This is the middle body of an AC servo motor. It holds the wound stator, sheds its heat and joins the two end pieces.

Datum: front joint face, on the shaft axis, y toward the connectors. The rear joint face is 99 mm behind it.

- Stator stack: steel, Ø90.18 × 64, inserted from the rear, front end 18 mm deep.
- Spigots with O-rings, 4.5 long: Ø87.98 in front, Ø91.98 behind.
- M5 screws entering 10.5 mm: front at (±28, ±42.5), rear at 45° on a 103 mm circle.
- Dowels Ø3 × 8, standing out 3 mm: front (21, −44.5), rear (43.5, −26.5).
- Four M8 × 25 mounting bolts at 45° on a 115 mm circle, slipped in from outside. Their heads, 13 wide and 8 high, bear in the datum plane.

Torque peaks at 22.5 Nm and the body reaches 127 °C. Room: 110 mm square. 3,000 a year.

Heat and a long, even section ask for aluminium. I extrude 6063-T6 as a hollow square of 97 mm, saw it, then turn and mill it. There is no draft to thin the walls, which are 3.5 mm over the stack and 2.5 mm at the rear register.

The bore steps from Ø92 at the rear to Ø90 and then Ø88, so the stack passes the rear register and stops on a 1 mm shoulder. The seat is smaller than the stack, which is dropped in hot. At 127 °C at least 0.04 mm of interference remains, enough for about 290 Nm.

Each bolt gets a ball-ended pocket, 20 mm across. It gives 36 mm of length for a bolt of 33 mm, and leaves 4.5 mm of metal to the stator seat. The front screws fit between pocket and bore, with 1.6 mm of wall to the pocket.

The corners are turned to Ø111 over the front 70 mm, and two shallow grooves run along each of the left and right sides.

CAD program (build123d, mm):

```python
"""Stator housing."""

import math
from build123d import *

FLANGE_T = 14
EDGE = 0.5
BODY_W = 97
BODY_CORNER_D = 118
GROOVE_AT = 22
GROOVE_W = 8
GROOVE_DEPTH = 1
GROOVE_SLOPE = 0.4
GROOVE_R = 0.4
HOUSING_L = 99
SEAM = 0.3
RELIEF_D = 111
RELIEF_L = 70
RELIEF_R = 12
POCKET_D = 20
POCKET_PCD = 119
POCKET_L = 31
HOUSING_Z = -FLANGE_T
FRONT_REGISTER_D = 88
REAR_REGISTER_D = 92
REAR_REGISTER_L = 10
FRONT_SCREWS = [(x, y) for x in (-28, 28) for y in (-42.5, 42.5)]
REAR_PCD = 103
FRONT_DOWEL_AT = (21, -44.5)
REAR_DOWEL_AT = (43.5, -26.5)  # where the rear end piece is solid
DOWEL_D = 3
DOWEL_SEAT = 5.5
SHIELD_TAP = (5, 0.8, 12.5, 15)
CORE_DRAFT = 1.8
STACK_Z = -32
STATOR_D = 90
ON_FLOOR = (Align.CENTER, Align.CENTER, Align.MIN)


def polar(r, degrees):
    return (r * math.cos(math.radians(degrees)), r * math.sin(math.radians(degrees)))


def lean(depth, degrees=CORE_DRAFT):
    return depth * math.tan(math.radians(degrees))


CORNERS = (45, 135, 225, 315)
REAR_SCREWS = [polar(REAR_PCD / 2, a) for a in CORNERS]
RELIEF_END = RELIEF_L + math.sqrt(RELIEF_R**2 - (RELIEF_R - (BODY_CORNER_D - RELIEF_D) / 2) ** 2)


def turned(points):
    """A solid of revolution about z from (radius, z) corners; a third number rounds a corner."""
    with BuildPart() as body:
        with BuildSketch(Plane.XZ) as section:
            Polygon(*[point[:2] for point in points], align=None)
            for r, z, round_by in (point for point in points if len(point) > 2):
                fillet(section.vertices().sort_by_distance((r, z))[0], round_by)
        revolve(axis=Axis.Z)
    return body.part


def drilled(d, depth):
    """A blind hole down from z = 0, with the point of a carbide drill."""
    return turned([(0, 0), (d / 2, 0), (d / 2, -depth), (0, -depth - lean(d / 2, 20))])


def tapped(d, pitch, thread, depth):
    """A blind tapped hole down from z = 0."""
    core = (d - pitch) / 2
    return turned([(0, 0), (d / 2, 0), (d / 2, -thread), (core, -thread), (core, -depth), (0, -depth - lean(core, 20))])


def underside(z):
    """Places a hole that is drilled toward +z from the face at z."""
    return lambda x, y: Location((x, y, z), (180, 0, 0))


def body_outline(inset=0.0, top=None):
    """The body's section: a square with round corners and two shallow grooves in each of its left and right sides."""
    half = BODY_W / 2 - inset
    top = half if top is None else top
    floor, mouth = half - GROOVE_DEPTH, GROOVE_W / 2 + GROOVE_SLOPE / 2 + inset
    with BuildSketch() as outline:
        with Locations((0, (top - half) / 2)):
            Rectangle(2 * half, half + top)
        Circle(BODY_CORNER_D / 2 - inset, mode=Mode.INTERSECT)
        for side in (-1, 1):
            with Locations((0, -GROOVE_AT), (0, GROOVE_AT)):
                corners = [(half, -mouth), (half, mouth), (floor, mouth - GROOVE_SLOPE), (floor, GROOVE_SLOPE - mouth)]
                Polygon(*[(side * x, side * y) for x, y in corners], align=None, mode=Mode.SUBTRACT)
        fillet([v for v in outline.vertices() if abs(v.Y) < GROOVE_AT + GROOVE_W], GROOVE_R)
    return outline.sketch


HOUSING_BORE = [
    (REAR_REGISTER_D / 2 + EDGE, -HOUSING_L), (REAR_REGISTER_D / 2, 1 - HOUSING_L), (REAR_REGISTER_D / 2, REAR_REGISTER_L - HOUSING_L),
    (STATOR_D / 2, REAR_REGISTER_L + 1 - HOUSING_L), (STATOR_D / 2, STACK_Z - HOUSING_Z), (FRONT_REGISTER_D / 2, STACK_Z - HOUSING_Z),
    (FRONT_REGISTER_D / 2, -1), (FRONT_REGISTER_D / 2 + EDGE, 0)]

relief, corner = RELIEF_D / 2, BODY_CORNER_D / 2
with BuildPart() as housing:
    with BuildSketch():
        add(body_outline())
    extrude(amount=-HOUSING_L)
    # Turned: the relief of the corners, the seam's chamfer and the stepped bore
    with BuildSketch(Plane.XZ):
        with BuildLine():
            Polyline((corner, -RELIEF_END), (corner + 1, -RELIEF_END), (corner + 1, 0), (relief - SEAM, 0), (relief, -SEAM), (relief, -RELIEF_L))
            TangentArc((relief, -RELIEF_L), (corner, -RELIEF_END), tangent=(0, -1))
        make_face()
        Polygon((corner - SEAM, -HOUSING_L), (corner + SEAM, -HOUSING_L), (corner + SEAM, 2 * SEAM - HOUSING_L), align=None)
    revolve(axis=Axis.Z, mode=Mode.SUBTRACT)
    add(turned([(0, -HOUSING_L), *HOUSING_BORE, (0, 0)]), mode=Mode.SUBTRACT)
    # Ball-ended pockets for the heads of the mounting bolts
    with Locations(*[(*polar(POCKET_PCD / 2, a), -POCKET_L) for a in CORNERS]):
        Sphere(POCKET_D / 2, mode=Mode.SUBTRACT)
        Cylinder(POCKET_D / 2, POCKET_L, align=ON_FLOOR, mode=Mode.SUBTRACT)
    with Locations(*FRONT_SCREWS, *[underside(-HOUSING_L)(*at) for at in REAR_SCREWS]):
        add(tapped(*SHIELD_TAP), mode=Mode.SUBTRACT)
    with Locations(Location(FRONT_DOWEL_AT), underside(-HOUSING_L)(*REAR_DOWEL_AT)):
        add(drilled(DOWEL_D - 0.2, DOWEL_SEAT + 0.6), mode=Mode.SUBTRACT)
        CounterSinkHole(DOWEL_D / 2, DOWEL_D / 2 + SEAM, DOWEL_SEAT, 90)

result = housing.part
```
